This piece fixes a micro servo inside a small skull's jaw; the servo's case swings with the jaw while its shaft stands still. Datum: the shaft axis in the plane of the lugs' undersides. "Down" is towards the case's long end.

Servo: case 22.8 x 12.2 mm, centre 5.3 down; lugs 2.5 thick, with 2 mm holes 8.6 up and 19.2 down. Its lead is already attached and leaves the upper end, leaning back.

Jaw: a flat seat 23.5 down, 1 deep and 19.2 wide along the shaft, centred 4 towards the output. Its front shoulder is 12.3 ahead of the shaft. The seat's floor is 3 thick, with two 2.4 mm holes 10 apart, 9.3 ahead of the shaft. The jaw takes the servo from behind.

Above, the skull leaves a hollow of 13 mm radius about the shaft. Stall torque is 0.18 N m, and a visitor may push the chin sideways with 10 N, 48 mm from the shaft. Indoors; one needed yearly.

Both servo lugs and the jaw need screws that can come out again in a very small piece. PA12 lets 2 mm thread-forming screws press their own threads in 1.6 mm pilots, with no inserts. Powder printing makes the frame and its offset foot in one piece.

The frame is 5.5 mm thick under the lugs, so an 8 mm screw through a 2.5 mm lug uses its full depth. It is open at the back and goes on to the case from the front with the lead in place. The case has 0.25 mm of play each side. The upper end is rounded to 12.2 mm, leaving 0.8 mm to the skull's hollow as it turns.

The foot is 19 x 5.85 x 7 mm and fits the jaw's seat with 0.2 mm to spare across. At worst a stall pries it over its edge, 2.5 mm from the screws: 0.18 / 0.0025 = 72 N on the two. Its hold under the 10 N chin push is to be tested.

The model, in build123d:

```python
"""Servo bracket. Its origin is the brief's datum: x points up the case, y to the front, z along the shaft towards the output."""

import functools
import math
from build123d import *

JAW_AXIS = (0, -7, -14)
SERVO_L = 22.8
SERVO_W = 12.2
SERVO_AXIS = 6.1
LUG_PITCH = 27.8
SERVO_X, SERVO_SLANT = -4, 15  # the long end hangs down and forward
SERVO = Plane((SERVO_X, *JAW_AXIS[1:]), (0, math.sin(math.radians(SERVO_SLANT)), math.cos(math.radians(SERVO_SLANT))), (1, 0, 0)).location
CASE_PLAY, BRACKET_R, BRACKET_BACK, BRACKET_T, BRACKET_END = 0.25, 12.2, 3, 5.5, -22
CASE_MIDDLE = SERVO_AXIS - SERVO_L / 2
LUG_HOLES = [(CASE_MIDDLE + side * LUG_PITCH / 2, 0) for side in (1, -1)]
FOOT_L, FOOT_H, FOOT_SOLE, FOOT_SCREW_PITCH, FOOT_CHAMFER = 19, 7, -23.5, 10, 0.4
FOOT_W = BRACKET_R - SERVO_W / 2 - CASE_PLAY
FOOT = SERVO * Plane((FOOT_SOLE, BRACKET_R - FOOT_W / 2, -SERVO_X), (0, 0, 1), (1, 0, 0)).location  # x across the head, y to the back, z up the case
FOOT_HOLES = [(side * FOOT_SCREW_PITCH / 2, 0) for side in (1, -1)]
SERVO_SCREW_D = 2
SERVO_SCREW_PILOT = 1.6
UP = (Align.CENTER, Align.CENTER, Align.MIN)


@functools.cache
def make_servo_bracket():
    with BuildPart() as foot:
        Box(FOOT_L, FOOT_W, FOOT_H, align=UP)
        chamfer(foot.faces().sort_by(Axis.Z)[0].edges(), FOOT_CHAMFER)
    with BuildPart() as bracket:
        with BuildSketch():  # a frame under the lugs, open to the back, and round where it turns in the skull's hollow
            Circle(BRACKET_R)
            Rectangle(-BRACKET_END, 2 * BRACKET_R, align=(Align.MAX, Align.CENTER))
            with Locations((0, -BRACKET_BACK)):
                Rectangle(3 * SERVO_L, BRACKET_R, align=(Align.CENTER, Align.MAX), mode=Mode.SUBTRACT)
            with Locations((CASE_MIDDLE, 0)):
                RectangleRounded(SERVO_L + 2 * CASE_PLAY, SERVO_W + 2 * CASE_PLAY, 0.6, mode=Mode.SUBTRACT)
        extrude(amount=-BRACKET_T)
        add(SERVO.inverse() * FOOT * foot.part)
        with Locations(*LUG_HOLES):
            CounterSinkHole(SERVO_SCREW_PILOT / 2, SERVO_SCREW_D / 2, BRACKET_T, 90)
        with Locations(*[SERVO.inverse() * FOOT * Pos(hole) * Rot(180, 0, 0) for hole in FOOT_HOLES]):
            CounterSinkHole(SERVO_SCREW_PILOT / 2, SERVO_SCREW_D / 2, FOOT_H - 1, 90)
    return bracket.part


result = make_servo_bracket()
```
